This piece joins a track module's five mounting stubs to the hull. Datum: the middle stub's axis; x runs rearward, z up, in mm.

- Stubs, with 38 mm roots: x −751, −485, 0, 493, 777; the two end ones at z −28, the rest at z 0.
- Behind each stub ends a 50.8 mm square cross tube of the hull, centred at the same x and z −9.6. It must be joined to this piece all round, for good.
- A thin sheet strip lies on top at z 41, from x −853 to 957, and needs support along its edge.
- Screw heads on the module must stay open to a key from below: 28 mm heads at z −70, every 250 from x −783 to 717; 20 mm heads at z −19, every 250 from x −633 to 867.

Load: up to 14 kN of track pull along x, acting 72 mm outboard, and with it up to 8 kN along z from the weight of the laden robot at rest. Mud and stones. We need 60 a year.

The load enters at five places and leaves straight into the cross tubes behind them. So the rail is five pads and a light web, laser-cut in one piece from 12.7 mm S355.

Each pad is 68 mm wide, which leaves 8.6 mm beside the 50.8 tube for a weld. The tube's edge also crosses the stub's hole, along 36 mm at the two low stubs and 22 mm at the others. So the stubs must be welded in first, and their seams on the tube's side ground flush; the tube's weld then runs on across them. The pads' lower edge lies at z −43.6. At the two low stubs a 38.3 mm hole would break through that edge, so a round of radius 32 is added there and leaves 12.8 mm of steel round the hole.

The web is only 16 mm high and lies right under the sheet strip. Its lower edge at z 25 is well above all the screw heads. It carries the strip and keeps the pads at their pitch. The corners below the top edge have a radius of 8, except the four where the added rounds meet the low pads, which stay sharp.

CAD program (build123d, mm):

```python
"""Side rail."""

from functools import cache
from build123d import *

THIN = 1.9
SHELL_T = 3.04
HEAVY_T = 12.7
CUT_PLAY = 0.15  # round a turned piece in a laser-cut hole
HULL_BOTTOM = 312
FLOOR_Z = HULL_BOTTOM + SHELL_T
RAIL_PAD = 68
RAIL_WEB = 16
SILL_X = (-1165, 810)
SILL_TOP = 393
SILL_STEP = -1000
RAIL_TOP = SILL_TOP - THIN
MEMBER = 50.8
MEMBER_Z = FLOOR_Z + MEMBER / 2
STUBS = [(-898, 322), (-632, 350), (-147, 350), (346, 350), (630, 322)]
STUB_ROOT = 38


@cache
def make_side_rail():
    """A pad under each stub, which the end of a cross tube backs. The web that joins them lies above the screw heads that need a key.
    Drawn flat: x runs rearward, y is the brief's z, and the middle stub's axis stands at (-147, 350)."""
    with BuildPart() as rail:
        with BuildSketch() as outline:
            with Locations((SILL_STEP, RAIL_TOP)):
                Rectangle(SILL_X[1] - SILL_STEP, RAIL_WEB, align=(Align.MIN, Align.MAX))
            with Locations(*((x, RAIL_TOP) for x, _ in STUBS)):
                Rectangle(RAIL_PAD, RAIL_TOP - MEMBER_Z + RAIL_PAD / 2, align=(Align.CENTER, Align.MAX))
            fillet(outline.vertices().filter_by(lambda corner: corner.Y < RAIL_TOP - 1), 8)
            with Locations(*STUBS):
                Circle(RAIL_PAD / 2 - 2)
                Circle(STUB_ROOT / 2 + CUT_PLAY, mode=Mode.SUBTRACT)
        extrude(amount=HEAVY_T)
    return rail.part


result = make_side_rail()
```
